- Carries one side of a formed plastic end cover on a mobile robot, at a distance from the steel frame wall.
- Frame wall: flat, upright, 3 mm thick. This is the datum, with the height of the cover's screws.
- Cover: its inner face lies 47 mm in front of the wall. Two M6 screws, 26 mm apart on a level line, come in from outside.
- Nobody can reach behind the cover once it is on.
- Room in height: the main plate lies 9 mm below the screw line, and the cover's inside curves away 9 mm above it.
- Load: a share of a cover that weighs under 1 kg, plus knocks.
- Four per robot, so 1,600 a year. The frame is powder coated after welding.

Two screws side by side suit one bracket better than two posts. I fold a strip of 3 mm mild steel into a U, 58 mm wide and 47 mm deep. The ends of its legs are welded to the wall, and its web lies flat on the inside of the cover.

The strip is 17.5 mm high, which fits the 18 mm between plate and curve and gives the cover nearly all of the flat there is.

Since no spanner gets behind the cover, the web has two 8.7 mm holes for self-clinching M6 nuts. They go in from the inside, where the legs leave 52 mm of width. The load is small; 3 mm is there for the nuts and for welding to a wall of the same thickness. Laser cutting and two bends need no tool of its own, and the nuts' holes are drilled to the nut maker's limits: the shank enters freely, and the press then squeezes the web's steel into the nut's groove.

The model, in OpenSCAD:

```openscad
// Cover bracket.

$fn = 96;

SHEET = 3;
WALL_Y = 378;
COVER_WALL = 3;
END_Y = 428;
COVER_SCREWS_X = [120, 146];
COVER_BRACKET_H = 17.5;
CLINCH_6 = 8.7;  // hole for a self-clinching M6 nut
SIDES = [1, -1];

reach = END_Y - COVER_WALL - WALL_Y;
half = (COVER_SCREWS_X[1] - COVER_SCREWS_X[0]) / 2;
side = 29;  // from the middle to the outer face of a leg
eps = 0.01;

// A flat shape from y = start to y = end, with its two far corners rounded.
module outline(x, start, end, radius) {
    hull() {
        translate([-x, start])
            square([2 * x, end - radius - start]);
        for (s = SIDES)
            translate([s * (x - radius), end - radius])
                circle(radius);
    }
}

// The section of a bent sheet: the inside radius is t.
module folded(x, end, t) {
    difference() {
        outline(x, 0, end, 2 * t);
        outline(x - t, -eps, end - t, t);
    }
}

difference() {
    linear_extrude(COVER_BRACKET_H, center = true)
        folded(side, reach, SHEET);

    for (s = SIDES)
        translate([s * half, reach + eps, 0])
            rotate([90, 0, 0])
                cylinder(d = CLINCH_6, h = SHEET + 2 * eps);
}
```
